The anchor ties a toggle latch's lever to an outdoor box; positions are behind the joint plane, then out from the rim's face. It slides forward on a T-rail (3 mm stem, 7 mm head from -2.5 to -0.5, ending at 17) until it meets the rim's back at 9, and must lock itself in a 12 mm wide, 1 mm deep notch at the rim's front edge, undercut 15 degrees from 2 mm back; the wall lies 4.6 mm below the face and falls away at 1.25 degrees. The lever turns on a 3 mm pin at (11, 3.8) in a 15.4 mm fork, pushes forward with up to 150 N, must stop at 140 degrees, and when shut must click at two 3 mm holes at (31.5, -2.4), in cheeks 24.5 mm apart, below a 2.5 mm pin at (22, 2.3); 100,000 are needed a year.

The latch force points forward, so a shoulder against the rim's back takes it, and the snap only has to stop the anchor sliding off. PC-ABS is springy enough for both the snap and the click. It is injection moulded along the rail slot, with slides for the ends and the pin hole.

The snap is a tongue 7 mm wide and 1.8 mm thick that passes under the pin. Lifting its 0.8 mm barb over about 15.7 mm strains it 1.5 x 1.8 x 0.8 / 15.7² = 0.9%. The barb's back is undercut 15 degrees to match the notch.

Two wings, 2.2 mm thick, reach back between the lever's cheeks. Each carries a 0.85 mm bead with 45 degree flanks that clicks into its hole. The lever also drags the beads sideways, so the wings are deepest at the root, 5.8 mm, and rounded there to 1.5 mm. Toes on the rim stop the open lever.

CAD program (CadQuery, mm):

```python
"""Latch anchor."""

from math import radians, tan
import cadquery as cq

RIM_DEPTH = 9
JOINT_GAP = 0.5
DRAFT = 0.6
BASE_DRAFT = 1.25
BAND_INSET = 3.8
BAND_STEP = 0.8
PANEL_INSET = BAND_INSET + BAND_STEP
WALL = 3
PLAY = 0.2
LEVER_PIN = 3
RAIL_STEM = 3
RAIL_HEAD = 7
RAIL_FILLET = 0.4
RAIL_ROOT = -8
RAIL_UNDER = -2.5
RAIL_TOP = -0.5
BASE_RAIL = 17
RAIL_SPARE = 0.5  # a slot is longer than its rail, so that the rim takes the pull
SLOT_DRAFT, SOLE_PLAY = 1.2, 0.3
BARB_TIP, BARB_BACK, BARB_LAND, BARB, BARB_HOOK = 0.3, 1.8, 0.4, 0.8, 15  # snaps
TONGUE_LIFT = 0.1
TONGUE_THICK = 1.8


def base_wall(x):
    return -PANEL_INSET - x * tan(radians(BASE_DRAFT))


def eye(pivot):
    """The centre of a running hole: set back by its play, so that the pin, pushed forward, bears as drawn."""
    return pivot[0] + PLAY / 2, pivot[1]


def snap_section(root):
    """A spring tongue that rides over the rim; its barb has a lead-in, and an undercut back that hooks into the rim's notch."""
    throat = BARB_BACK - (BARB + TONGUE_LIFT) * tan(radians(BARB_HOOK))
    rise = (root - throat) * tan(radians(DRAFT))
    return [(BARB_TIP, TONGUE_LIFT, 0), (BARB_BACK - BARB_LAND, -BARB, 0), (BARB_BACK, -BARB, 0), (throat, TONGUE_LIFT, 0),
            (root, TONGUE_LIFT + rise, 0), (root, TONGUE_LIFT + rise + TONGUE_THICK, 0), (BARB_TIP, TONGUE_THICK - rise, 0)]


LEVER_PIVOT = (11, 3.8)
LATCH_KNUCKLE = 3.8
LEVER_WIDTH = 30.5
ANCHOR_WIDTH = 15
FORK_END = 15.2
ANCHOR_END, ANCHOR_BACK, TOE_TIP, SLOT_END = 20, 3.2, 3.5, BASE_RAIL + RAIL_SPARE
ANCHOR_TONGUE, TONGUE_SLIT = 7, 1
ANCHOR_SECTION = [*[(x, base_wall(x) + SOLE_PLAY, 0) for x in (RIM_DEPTH, ANCHOR_END)], (ANCHOR_END, ANCHOR_BACK, 1), (LEVER_PIVOT[0], 3.5, 0),
                  (RIM_DEPTH, 3.7, 0), (TOE_TIP, 3.6, 0.5), (TOE_TIP, 0, 0.3), (RIM_DEPTH, -0.05, 0)]
ANCHOR_CHANNEL = [(-1, -1.3, 0), (SLOT_END, -1, 0), (SLOT_END, 3.7, 0), (-1, 4, 0)]
DETENT = (31.5, -2.4)
BEAD = 3.4
BEAD_HEIGHT = 0.85
BEAD_FLANK = 45
WING_SPAN, WING_THICK, WING_ROOT, WING_END, WING_FILLET = LEVER_WIDTH - 2 * (WALL + PLAY), 2.2, 17.5, 34, 1.5
WING_SECTION = [*[(x, base_wall(x) + SOLE_PLAY, 0) for x in (RIM_DEPTH, WING_ROOT)], (WING_END, -4.3, 1), (WING_END, -0.6, 1),
                (WING_ROOT - 1, 1.2, 1), (FORK_END, -2 * PLAY, 1), (RIM_DEPTH, -2 * PLAY, 0)]
WING_GAP = [(WING_ROOT, -6, 0), (60, -6, 0), (60, 2, 0), (WING_ROOT, 1.5, 0)]


def bar(section, width):
    """A section of corners (x, y, radius) drawn out along z."""
    block = cq.Workplane("XY").polyline([c[:2] for c in section]).close().extrude(width / 2, both=True)
    for x, y, radius in section:
        if radius:
            block = block.edges(cq.selectors.NearestToPointSelector((x, y, 0))).fillet(radius)
    return block


def drafted_bar(section, width, neutral, way):
    """A bar with drafted ends: it has its width at x = neutral, and narrows along x in the direction way (1 or -1)."""
    def half(x):
        return width / 2 - way * (x - neutral) * tan(radians(DRAFT))

    low, high = -10, 70
    plan = (
        cq.Workplane("XZ")
        .polyline([(low, -half(low)), (high, -half(high)), (high, half(high)), (low, half(low))])
        .close()
        .extrude(20, both=True)
    )
    return bar(section, 2 * width).intersect(plan)


def rail(length, play):
    """The slot that takes the T-rail, with play at the sides and over the head; its lips bear under the head at the rail's end."""
    run = length - JOINT_GAP
    stem = [(JOINT_GAP, RAIL_ROOT, 0), (length, RAIL_ROOT, 0), (length, RAIL_TOP, 0), (JOINT_GAP, RAIL_TOP, 0)]
    head = [(JOINT_GAP, RAIL_UNDER - run * tan(radians(SLOT_DRAFT)), 0), (length, RAIL_UNDER, 0),
            (length, RAIL_TOP + play, 0), (JOINT_GAP, RAIL_TOP + play + run * tan(radians(DRAFT)), 0)]
    inner_corners = cq.selectors.BoxSelector((JOINT_GAP + 1, RAIL_UNDER - 1, -RAIL_STEM), (length - 1, RAIL_UNDER + 1, RAIL_STEM))
    return (
        drafted_bar(stem, RAIL_STEM + 2 * play, length, 1)
        .union(drafted_bar(head, RAIL_HEAD + 2 * play, length, 1))
        .edges(inner_corners)
        .fillet(RAIL_FILLET)
    )


def wing_gap():
    return drafted_bar(WING_GAP, WING_SPAN - 2 * WING_THICK, WING_ROOT, -1).edges("|Y and <X").fillet(WING_FILLET)


def tongue(root, width):
    return drafted_bar(snap_section(root), width, 0, -1)


def barb_window(length, width, floor):
    """The opening under a tongue, through which the mould forms its barb."""
    barb, throat, root = snap_section(length)[2:5]
    return drafted_bar([barb, throat, root, (length, floor - PLAY, 0), (BARB_BACK, floor, 0)], width, 0, -1)


def anchor_hollow():
    """What is cored out of the anchor: the rail's slot, and over it a channel for the tongue."""
    return rail(SLOT_END, PLAY).union(drafted_bar(ANCHOR_CHANNEL, ANCHOR_TONGUE + 2 * TONGUE_SLIT, SLOT_END, 1))


def anchor_window():
    return barb_window(ANCHOR_END, ANCHOR_TONGUE, -2 * BARB)


# Wings and their beads
anchor = bar(WING_SECTION, WING_SPAN).cut(wing_gap())
for way in (1, -1):
    bead = cq.Solid.makeCone(
        BEAD / 2,
        BEAD / 2 - BEAD_HEIGHT / tan(radians(BEAD_FLANK)),
        BEAD_HEIGHT,
        pnt=cq.Vector(*DETENT, way * WING_SPAN / 2),
        dir=cq.Vector(0, 0, way),
    )
    anchor = anchor.union(cq.Workplane(obj=bead))

# Body, with its slot, tongue and eye
knuckle = cq.Workplane("XY").center(*LEVER_PIVOT).circle(LATCH_KNUCKLE).extrude(ANCHOR_WIDTH / 2, both=True)
pin_hole = cq.Workplane("XY").center(*eye(LEVER_PIVOT)).circle((LEVER_PIN + PLAY) / 2).extrude(ANCHOR_WIDTH, both=True)
anchor = (
    anchor.union(bar(ANCHOR_SECTION, ANCHOR_WIDTH).union(knuckle))
    .cut(anchor_hollow())
    .cut(anchor_window())
    .union(tongue(ANCHOR_END, ANCHOR_TONGUE))
    .cut(pin_hole)
)

result = anchor
```
